Background: the battery cover of a hand-held camera stabiliser is opened by sliding a catch with the thumb. This is the piece that the thumb touches. A bolt under the cover does the latching.

Requirements, measured from the button's middle at rest, on the floor of its recess:
- The recess is 12.6 mm wide, 0.7 deep, with corners of 3 mm. It reaches 10.3 ahead and 13.3 behind.
- Its floor is 1.6 mm thick, with an opening 5.4 mm wide from 2.5 ahead to 5.5 behind.
- The bolt's flat top, 8 mm wide, lies 1.8 mm below the recess floor. Button and bolt must move as one and hold each other in the cover.
- Stroke: 3 mm backward, against a spring that rises from about 2 to 4 N. Allow 20 N from a rough thumb.
- It must be found and moved without looking.
- 20,000 a year.

The button is a plate with a foot. The plate, 12 × 20 mm, slides on the recess floor with 0.3 mm of room at each side and in front, and 0.3 left behind after the stroke.

A 5 × 5 mm foot goes 1.8 mm down through the opening and is bonded to the bolt. The floor is 1.6 mm thick, so plate and bolt hold it between them with 0.2 mm of play, and no clip is needed. Under a 20 N push the bond carries 20 / 25 = 0.8 MPa in shear.

The plate is 1.6 mm thick and stands 0.9 mm above the cover. Four cross ribs, 0.6 mm high, give the thumb its hold.

It is moulded in PC-ABS, parted at the plate's underside. The plate's sides lean 10° and the ribs' 15°, so they leave the mould easily.

CAD program (build123d, mm):

```python
"""Catch button. y points ahead, z up. The button's middle at rest, on the recess floor, lies at (0, CATCH_Y, CATCH_FLOOR);
CATCH_ROOF is the height of that floor's underside."""

import math
from build123d import *

sin, cos, tan = (lambda a, f=f: f(math.radians(a)) for f in (math.sin, math.cos, math.tan))
CATCH_Y = -57
CATCH_FLOOR = 139.6
CATCH_ROOF = 138


def path(points, plane=Plane.XY, closed=False):
    """Lines through points (u, v); a third number rounds that corner."""
    at = [Vector(p[0], p[1]) for p in points]
    stops = []
    for k, p in enumerate(points):
        if len(p) < 3:
            stops.append([at[k]])
            continue
        a, b = (at[k - 1] - at[k]).normalized(), (at[(k + 1) % len(at)] - at[k]).normalized()
        half = a.get_angle(b) / 2
        stops.append([at[k] + a * (p[2] / tan(half)), at[k] + (a + b).normalized() * (p[2] / sin(half) - p[2]), at[k] + b * (p[2] / tan(half))])
    stops = [[plane.from_local_coords(q) for q in stop] for stop in stops]
    edges = []
    for k, stop in enumerate(stops):
        edges += [Edge.make_three_point_arc(*stop)] if len(stop) == 3 else []
        following = stops[(k + 1) % len(stops)][0]
        if (closed or k + 1 < len(stops)) and (following - stop[-1]).length > 1e-6:
            edges.append(Edge.make_line(stop[-1], following))
    return edges


def shape(points, plane=Plane.XY):
    """A face with that outline, looking along the plane's normal."""
    turn = sum(a[0] * b[1] - a[1] * b[0] for a, b in zip(points, [*points[1:], points[0]]))
    return Face(Wire(path(points if turn > 0 else points[::-1], plane, True)))


def panel(u0, u1, v0, v1, r=0, plane=Plane.XY):
    return shape([(u, v, r)[:3 if r else 2] for u, v in ((u0, v0), (u1, v0), (u1, v1), (u0, v1))], plane)


def level(z):
    return Plane.XY.offset(z)


def prism(face, length, draft=0):
    """The face drawn out along its normal, or against it; with draft it narrows as it goes."""
    face = face if length > 0 else -face
    way = face.normal_at() * abs(length)
    return Solid.extrude_taper(face, way, draft) if draft else Solid.extrude(face, way)


with BuildPart() as button:
    add(prism(panel(-6, 6, CATCH_Y - 10, CATCH_Y + 10, 2.8, level(CATCH_FLOOR)), 1.6, 10))
    add([prism(panel(-4, 4, y - 0.7, y + 0.7, 0, level(CATCH_FLOOR + 1.6)), 0.6, 15) for y in (CATCH_Y - 5, CATCH_Y - 2, CATCH_Y + 1, CATCH_Y + 4)])
    add(prism(panel(-2.5, 2.5, CATCH_Y - 2.5, CATCH_Y + 2.5, 0, level(CATCH_FLOOR)), CATCH_ROOF - CATCH_FLOOR - 0.2))

result = button.part
```
